At the end of opening, a clamp's piston needs a soft landing on the floor of its 32 mm bore. The part for this rides on the piston's rear hub, which is 14 mm in diameter with 3 mm between the piston's face and a 15.6 mm lip.

The bore's floor has a central recess, 22 mm across and 2.2 mm deep, with the air inlet in its middle. The hub's end stands 1 mm beyond the lip's near side, so it must not sink more than 1.2 mm before it strikes the recess. Air at 6 bar presses the piston down with 415 N, and the swinging arm adds a blow every two seconds. When the air reverses, it must get under the whole piston at once. The air may carry oil. Quantity: 1,500 a year.

A full ring would seal round the recess and leave the incoming air only a small area to push on. A cross leaves four open ways past its arms, so pressure spreads under the whole piston.

It spans 29 mm, inside the bore, with arms 12 mm wide. Only the tips beyond the 22 mm recess bear: about 180 mm², or 415 / 180 = 2.3 MPa. Soft rubber would let the hub strike, so the sheet is NBR of 90 Shore A, which also stands oil. I estimate 0.3 mm of give under pressure and 0.5 mm with the arm's swing, still to be tested.

The thickness is 3 mm, to fill the space behind the lip. The hole is 13.6 mm, so it stretches over the lip and grips the hub. As a flat shape it is cut from sheet on a simple steel-rule die. Rounded roots between the arms keep it from tearing.

The part in CadQuery (millimetres):

```python
"""Bumper. Takes the piston at the end of opening; a cross, so that it cannot seal round the inlet"""

import cadquery as cq

PISTON_HUB_D = 14
BUMPER_SPAN, BUMPER_ARM, BUMPER_T, BUMPER_STRETCH, BUMPER_TIP_R, BUMPER_ROOT_R = 29, 12, 3, 0.4, 3, 2

bumper = (
    cq.Workplane("XY")
    .rect(BUMPER_SPAN, BUMPER_ARM)
    .extrude(BUMPER_T)
    .union(cq.Workplane("XY").rect(BUMPER_ARM, BUMPER_SPAN).extrude(BUMPER_T))
)
bumper = bumper.edges("|Z exc (>X or <X or >Y or <Y)").fillet(BUMPER_ROOT_R)
bumper = bumper.edges("|Z and (>X or <X or >Y or <Y)").fillet(BUMPER_TIP_R)
bumper = bumper.cut(cq.Workplane("XY").circle((PISTON_HUB_D - BUMPER_STRETCH) / 2).extrude(BUMPER_T))

result = bumper
```
